Each side of a motor coil needs insulation from the steel slot it lies in, and from the coil beside it, which may be of another phase. Distances are from the motor axis and the tooth's centre line. The tooth's flank stands 6 mm from that line, between 45 and 54 mm from the axis. The slot's floor is at 54 mm. At 45 mm the tooth's shoe slopes 20° toward the bore, and the slot's middle plane lies at 15° to the tooth.

The core is 48 mm long, and the end insulators leave 2.2 mm free beyond each end. A machine winds 1.2 mm wire on the tooth before its neighbours are set beside it. The supply is a switched 200 V, and the winding may reach 155 °C. We use 720,000 a year.

Slot room is torque, so the insulation should be thin. I use 0.25 mm aramid insulating paper, which stands the heat, cut on a steel-rule die and creased over a hot form.

A plain U would leave the coil bare toward the next phase. This liner covers floor, tooth and shoe, and its two flaps are folded shut along the slot's middle after winding. They overlap by nearly 3 mm at the shoe, so no straight gap is left. One layer then lies between wire and iron, and at least two between neighbouring coils, as each brings its own.

The liner is 51.6 mm long and stands 1.8 mm out of each end of the core. That lengthens the surface path from wire to steel and still leaves 0.4 mm under the end insulators. The creases have an inner radius of 0.25 mm.

CAD program (OpenSCAD, mm):

```openscad
// Slot liner.

$fn = 96;

SHEET_T = 0.5;
SHEETS = 96;
TEETH = 12;
TOOTH_W = 12;
YOKE_AT = 54;
SHOE_AT = 45;
SHOE_ANGLE = 20;
// the liner is folded shut round its side of the coil
LINER_T = 0.25;
LINER_R = 0.25;
LINER_GAP = 0.01;
LINER_OVERLAP = 3;
LINER_LAP = 1.8;
STACK_L = SHEETS * SHEET_T;
LINER_L = STACK_L + 2 * LINER_LAP;

function slope(height, angle) = height * tan(angle);

function polar(radius, angle) = radius * [cos(angle), sin(angle)];

half = LINER_T / 2;
lean = 180 / TEETH;
mid = (TOOTH_W + LINER_T) / 2;
foot = SHOE_AT + slope(half, (90 - SHOE_ANGLE) / 2);

function flap(layer, y) =
    [slope(y, lean) - (half + LINER_GAP + layer * (LINER_T + LINER_GAP)) / cos(lean), y];

function on_shoe(layer) =
    flap(layer, (foot + slope(mid - flap(layer, 0)[0], SHOE_ANGLE))
        / (1 + slope(slope(1, lean), SHOE_ANGLE)));

// The middle of the paper: up the slot's centre line, back along the yoke, down the tooth,
// out along the shoe, and up again inside the first flap.
function liner_path() =
    let (low = on_shoe(1))
    [
        flap(0, low[1] + LINER_R),
        flap(0, YOKE_AT - half),
        [mid, YOKE_AT - half],
        [mid, foot],
        low,
        flap(1, low[1] + LINER_OVERLAP)
    ];

function heading(from, to) = atan2(to[1] - from[1], to[0] - from[0]);

// Points of the fold at corner p, d outside the middle of the paper; every fold turns left.
function fold(before, p, after, d) =
    let (
        start = heading(before, p),
        turn = (heading(p, after) - start + 360) % 360,
        r = LINER_R + half,
        centre = p + polar(r / cos(turn / 2), start + turn / 2 + 90),
        steps = ceil($fn * turn / 360)
    )
    [for (i = [0:steps]) centre + polar(r + d, start - 90 + turn * i / steps)];

// One face of the paper, d outside its middle.
function face(path, d) =
    let (last = len(path) - 1)
    concat(
        [path[0] + polar(d, heading(path[0], path[1]) - 90)],
        [for (i = [1:last - 1]) each fold(path[i - 1], path[i], path[i + 1], d)],
        [path[last] + polar(d, heading(path[last - 1], path[last]) - 90)]
    );

function reverse(points) = [for (i = [len(points) - 1:-1:0]) points[i]];

module trace(path) {
    polygon(concat(face(path, half), reverse(face(path, -half))));
}

linear_extrude(height = LINER_L, center = true)
    trace(liner_path());
```
